- To set a mask aligner's base on its table, people lift it by four carrying bars. Each bar screws into a boss that stays on the base's side.
- Base side: a flat aluminium face, from the base's underside up to 93 mm. The boss's axis is 55 mm up, at an M16 hole through a rail 20 mm thick. Nothing may stick out of the rail's inner side.
- Bar: M24 × 1 end, with a collar that bears on the boss's outer face.
- Between lifts a cap closes the hole. Its M24 × 1 thread reaches 5.4 mm in, and its flange is 54 mm across.
- Load: base and all on it weigh about 160 kg. If two diagonal bars take everything, each gets 785 N, held up to 100 mm out from the base's side.
- It is in plain view and within reach of hands.
- 160 needed a year.

Held 100 mm out, 785 N makes a moment of 78.5 N·m. A bare M16 stud with a 13 mm neck would see 364 MPa in bending. The boss therefore has a disc 64 mm across that bears on the base's side. Its rim, 32 mm from the axis, turns the moment into a pull on the stud of 78.5 / 0.032 = 2.45 kN.

- The disc is 12 mm thick. It takes 7 mm of M24 × 1 thread, enough for bar and cap.
- A 3.4 mm floor remains under the hole. Bending there is about 2,450 / (π × 13) × 2.5 × 6 / 3.4² = 78 MPa, an estimate.
- The stud is 18 mm long, so it ends 2 mm inside the rail, with 15 mm of thread in the aluminium.
- The 13 mm neck behind the disc lets it seat flat.
- A 1 mm chamfer takes the sharp edge off the outer rim.

It is turned from 303 stainless: all its features share one axis, and the steel stands handling without rusting.

The stud and the M24 × 1 hole both have right-hand threads, so unscrewing a tight bar or cap can loosen a boss that is only screwed in; the disc then no longer bears, and the neck is back at 364 MPa. The stud's 15 mm of thread is therefore degreased and set in high-strength threadlocker, with activator, as it cures slowly on stainless steel. The disc is pulled down hard with a strap wrench, and nobody lifts until the threadlocker has cured. After that the boss comes off only with heat, which suits a part that stays on the base.

The part in build123d (millimetres):

```python
"""Lifting boss. z = 0 is the base's side, and z points out of it along the boss's axis."""

from build123d import *

RIGHT = (1, 0, 0)
BACK = (0, 1, 0)
UP = (0, 0, 1)
ORIGIN = (0, 0, 0)
ADD = Mode.ADD
CUT = Mode.SUBTRACT


def each(at):
    return at if isinstance(at, list) else [at]


def aim(at, way, across=None):
    """The place whose z points along way, and whose x along across."""
    return Location(Plane(at, x_dir=across or (RIGHT if way[0] == 0 else BACK if way[1] == 0 else UP), z_dir=way))


def turned(profile, at=ORIGIN, way=UP, mode=ADD):
    """Revolves a closed profile of (radius, height)."""
    solid = Solid.revolve(Face(Wire.make_polygon([(r, 0, z) for r, z in profile])), 360, Axis.Z)
    with Locations(*[aim(place, way) for place in each(at)]):
        add(solid, mode=mode)


def stepped(start, *steps, hole=0, at=ORIGIN, way=UP, mode=ADD):
    """A stepped shaft or bore from the height start; each step is (diameter, height at which it ends)."""
    heights = [start, *[z for _, z in steps]]
    outside = [(d / 2, z) for (d, end), begin in zip(steps, heights) for z in (begin, end)]
    turned([(hole / 2, start), *outside, (hole / 2, heights[-1])], at, way, mode)


with BuildPart() as lug:
    stepped(-18, (16, -3), (13, 0), (64, 12))  # the M16 stud is set in high-strength threadlocker
    chamfer(lug.edges().group_by(Axis.Z)[-1], 1)
    stepped(3.4, (23, 5), (24, 12), mode=CUT)

result = lug.part
```
